- The fixed friction face of a spring-applied brake on a motor shaft.
- Datum: the friction face, z = 0, with this part on the minus side.
- Lined disc: 58.4 mm across, pressed on with 143 N at a mean radius of 24 mm, friction 0.35 to 0.45.
- Three posts, 5 mm across with a 3.2 mm bore, end on this face at 32 mm radius, at 30, 150 and 270 degrees. M3 threads lie beyond them.
- A shaft 29.8 mm across turns through the middle at up to 3,000 rpm.
- A motor cover stands at z = -2.3. The surrounding bore is 75 mm.
- Dry, some lining dust. 600 a year.

The face takes half the braking torque, 143 x 0.45 x 0.024 = 1.5 N m at most, so flatness matters more than strength. Mild steel sheet is cut by laser and ground on both sides to 2 mm, which leaves 0.3 mm to the motor cover.

Nothing may stand out on that side, so the M3 screws are countersunk. The sinks are 6.8 mm wide and 1.7 mm deep, and just fit the thickness.

A 60 mm disc covers the lining out to its rim. Only at the posts does it grow, into three lobes of 4.8 mm radius that stay 0.7 mm inside the surrounding bore. The 36 mm hole clears the shaft by 3 mm. The plate is blackened against rust, but the friction face stays bare and dry.

The part in CadQuery (millimetres):

```python
"""Brake plate. Its friction face, the brief's z = 0, lies at z = 62.3 here and looks toward +z."""

import math
import cadquery as cq

CLEAR = {2: 2.4, 2.5: 2.7, 3: 3.4, 4: 4.5, 5: 5.5}
M3_SINK_D = 6.8
PLATE_Z = 60.3
PLATE_T = 2
BRAKE_BORE = 36
BRAKE_R = 32
PLATE_D, LOBE_R = 60, 4.8
POST_ANGLES = (30, 150, 270)


def polar(radius, angle):
    return radius * math.cos(math.radians(angle)), radius * math.sin(math.radians(angle))


def at_radius(edge, radius):
    c = edge.Center()
    return abs(math.hypot(c.x, c.y) - radius) < 1e-3


def plate_blank():
    base = cq.Workplane("XY", origin=(0, 0, PLATE_Z))
    lobes = base.pushPoints(POST_HOLES).circle(LOBE_R).extrude(PLATE_T)
    return (
        base.circle(PLATE_D / 2)
        .extrude(PLATE_T)
        .union(lobes)
        .edges("|Z")
        .filter(lambda e: at_radius(e, PLATE_D / 2) and abs(e.Center().y) > 1e-3)
        .fillet(3)
    )


POST_HOLES = [polar(BRAKE_R, a) for a in POST_ANGLES]

plate = (
    plate_blank()
    .faces(">Z")
    .workplane(origin=(0, 0, 0))
    .hole(BRAKE_BORE)
)

# The screw heads sink into the underside, where the local y axis points toward -y
underside = cq.Plane(origin=(0, 0, PLATE_Z), xDir=(1, 0, 0), normal=(0, 0, -1))
plate = (
    plate.copyWorkplane(cq.Workplane(underside))
    .pushPoints([(x, -y) for x, y in POST_HOLES])
    .cskHole(CLEAR[3], M3_SINK_D, 90)
)

result = plate
```
